A mower's cutting height is set by a stainless M8 × 1.25 screw, turned with 0.2 N m, and this part turns that rotation into 30 mm of vertical travel under 150 N, or 300 N at worst. The screw has 42 mm of thread between a washer at its lower end and a collar at the top, which act as end stops. The load hangs by a roof that rests on the part's upper face, round which a hexagonal socket, 15.3 mm across flats at the roof and widening by 0.5° a side toward its open foot, keeps the part from turning but must slide up freely by as much as 34 mm when the deck meets a bump; 4,000 a year, damp but behind a bellows.

The end stops settle the height: 42 mm of thread less 30 mm of travel leaves 12 mm. The nut has to slide on steel and inside its socket with little or no grease, so I use acetal. It is moulded with a cored hole, then drilled through and tapped M8, which gives a cleaner thread than a moulded one.

At 300 N the thread sees 300 / (π × 8 × 12) = 1 MPa in shear, so plastic is enough.

Outside it is a plain hexagon, 15 mm across flats at the bottom. It narrows upward by 0.5° a side, the same taper as the socket. That leaves about 0.25 mm on every flat over the whole height, and since the socket only widens downward, the load can rise off the nut without jamming. The flat top carries the roof.

The model, in CadQuery:

```python
"""Lift nut."""

import math
import cadquery as cq

SCREW_X = -262
NUT_Z = 107.5
NUT_H = 12
NUT_AF = 15

thread_hole = 8

result = (
    cq.Workplane("XY", origin=(SCREW_X, 0, NUT_Z))
    .polygon(6, 2 * NUT_AF / math.sqrt(3))
    .extrude(NUT_H, taper=0.5)
    .faces(">Z")
    .workplane()
    .hole(thread_hole)
)
```
